A Hall sensor has to stand beside the rotor of our fan motor, at the right radius and height, while its legs are soldered into the circuit board. Design what holds it.

Measure radius from the shaft axis along the sensor's own line, and height from the board's top face. The sensor body is 1.5 mm thick along the radius, 4.1 wide and 3 high; its centre belongs at radius 14.9, its top at height 7.5. Three 0.4 mm legs at 1.27 pitch run straight down. The magnet's surface is at radius 12.5. The stator's underside is at height 2.5, and above that the only opening is a pocket 6.8 mm wide that ends at radius 16.8. The stator's stack varies by ±0.25 in thickness, but shelves 2.4 high on the coil's bobbin keep it off the board. The board is 1.6 thick, with a free 1.8 mm hole at radius 18.3.

It sits near mains parts, so V-0; air down to -30 °C. Quantity: 500,000 a year, put on by machine.

The stator leaves two spaces: a low one over the board and a narrow pocket above it. So the holder is a foot with a tower, moulded in PA6-GF30 V0 with a straight pull.

The foot is 7 x 9 mm and 2.4 high, 0.1 under the stator. The tower is 6.2 mm wide, from radius 13.2 to 16.6. That leaves 0.7 mm to the magnet, 0.3 to each side of the pocket and 0.2 to its end.

The sensor drops into a nest 1.6 x 4.2 mm whose floor is at height 4.5, which puts its top at 7.5. Walls of about 0.9 mm surround it, so it can't lean towards the rotor. A 1 x 3.4 mm slot takes the three legs, which span 2.94 mm, down to the board.

A 1.6 mm peg in the board's hole and the legs themselves fix the angle. Once soldered, the sensor holds the holder down, so it needs no clip. The top edges have a 0.3 mm chamfer.

CAD program (CadQuery, mm):

```python
"""Sensor holder. z = 0 is the board's top, and the shaft's axis is at x = 0, with the sensor toward -x.

The foot lies between board and core, the tower stands in the core's pocket.

The sensor sits on the floor of a nest that walls it in all round; once soldered, it holds the holder down."""

import math
import cadquery as cq

DRAFT = 0.5
SHEET, SHEETS = 0.5, 20  # the stator's stack, held to +-0.25; FACE, SHELF_Z and BOARD_TOP are measured from its middle
FACE = SHEET * SHEETS / 2
POCKET_R = 16.8
SHELF_Z = -FACE - 0.1
BOARD_TOP = -7.5
BOARD_T = 1.6
HALL_X = -14.9
HALL_SIZE = (1.5, 4.1, 3)
HOLDER_FRONT, HOLDER_L, HOLDER_W, HOLDER_PLAY, HOLDER_PEG_X, HOLDER_PEG_D = -13.2, 7, 9, 0.2, -18.3, 1.6
TOWER_W, NEST_PLAY, LEG_SLOT, LEAD_IN = 6.2, 0.1, (1, 3.4), 0.3

tall, floor = 1 - BOARD_TOP, -HALL_SIZE[2] - BOARD_TOP
tower_l = HOLDER_FRONT + POCKET_R - HOLDER_PLAY

foot = (
    cq.Workplane("XY")
    .center(HOLDER_FRONT - HOLDER_L / 2, 0)
    .rect(HOLDER_L, HOLDER_W)
    .extrude(SHELF_Z - BOARD_TOP, taper=DRAFT)
)
tower = (
    cq.Workplane("XY")
    .center(HOLDER_FRONT - tower_l / 2, 0)
    .rect(tower_l, TOWER_W)
    .extrude(tall, taper=DRAFT)
    .faces(">Z")
    .edges()
    .chamfer(LEAD_IN)
)

# the nest widens upwards, the leg slot downwards
nest_l, nest_w = HALL_SIZE[0] + NEST_PLAY, HALL_SIZE[1] + NEST_PLAY
nest_draft = 2 * tall * math.tan(math.radians(DRAFT))
nest = (
    cq.Workplane("XY", origin=(HALL_X, 0, floor))
    .rect(nest_l, nest_w)
    .workplane(offset=tall)
    .rect(nest_l + nest_draft, nest_w + nest_draft)
    .loft(ruled=True)
)
slot_draft = 2 * floor * math.tan(math.radians(DRAFT))
leg_slot = (
    cq.Workplane("XY", origin=(HALL_X, 0, 0))
    .rect(LEG_SLOT[0] + slot_draft, LEG_SLOT[1] + slot_draft)
    .workplane(offset=floor)
    .rect(*LEG_SLOT)
    .loft(ruled=True)
)

peg = cq.Workplane("XY").center(HOLDER_PEG_X, 0).circle(HOLDER_PEG_D / 2).extrude(-(BOARD_T + 0.4))

result = foot.union(tower).cut(nest).cut(leg_slot).union(peg)
```
